- Sheet behind the edge-lit light guide of an energy meter's display. It sends light that leaks from the guide's back forward again, toward the glass.
- Datum: centre of the light guide, which is 83 x 43 mm.
- The guide lies on the sheet and is stuck to it along the rim. Two 1.8 mm pegs on the guide, at (-36, -16) and (36, 16) mm, pass through the sheet into 2.2 mm holes in the circuit board below.
- The display's two rows of pins run along the long sides, 45.9 mm apart between their inner faces. They are live, so the sheet mustn't conduct.
- Room between board and guide: up to 0.4 mm.
- Indoors, inside a closed case; no load but the guide and the display glass.
- 50,000 a year.

The sheet has to return light over the guide's whole back, let two pegs through and stay harmless beside live pins.

- **Material:** white PET reflects without a metal layer, so touching a pin does no harm.
- **Process:** it is flat with plain holes, so a steel-rule die cuts it from film in one stroke.
- **Outline:** 83 x 43 mm with 1 mm corners, the same as the guide. That leaves about 1.4 mm to each row of pins.
- **Thickness:** 0.2 mm, half the room allowed.
- **Holes:** 3 mm round the 1.8 mm pegs, so 0.6 mm clear all round. The pegs locate the guide in the board, and the sheet needn't fit them closely. The two holes lose 2 x 7.1 = 14 mm² of about 3,570 mm², or 0.4% of the reflecting area. They leave 4 mm of film to the nearest edges.

The model, in build123d:

```python
"""Reflector."""

from build123d import *

ADD, CUT = Mode.ADD, Mode.SUBTRACT
SIDES = (-1, 1)
DRAFT = 1
RIB_DRAFT = 0.5
GUIDE, FILM_T, GUIDE_PEGS = (83, 43, 2.8), 0.2, [(s * 36, s * 16) for s in SIDES]


def rise(z0, z1, taper=DRAFT, mode=ADD, sketch=None):
    """Extrudes the sketch from z0 to z1, narrowing by the draft."""
    body = extrude(sketch, amount=abs(z1 - z0), taper=taper, mode=Mode.PRIVATE)
    add(Pos(0, 0, z0) * (body if z1 > z0 else body.mirror(Plane.XY)), mode=mode)


def posts(places, d, z0, z1, taper=RIB_DRAFT, mode=ADD):
    """Drafted round bosses or holes."""
    with BuildSketch() as plan, Locations(*places):
        Circle(d / 2)
    rise(z0, z1, taper, mode, plan.sketch)


def make_diffuser():
    with BuildPart() as film:
        with BuildSketch():
            RectangleRounded(*GUIDE[:2], 1)
        extrude(amount=FILM_T)
    return film.part


with BuildPart() as film:
    add(make_diffuser())
    posts(GUIDE_PEGS, 3, 0, FILM_T, 0, CUT)

result = film.part
```
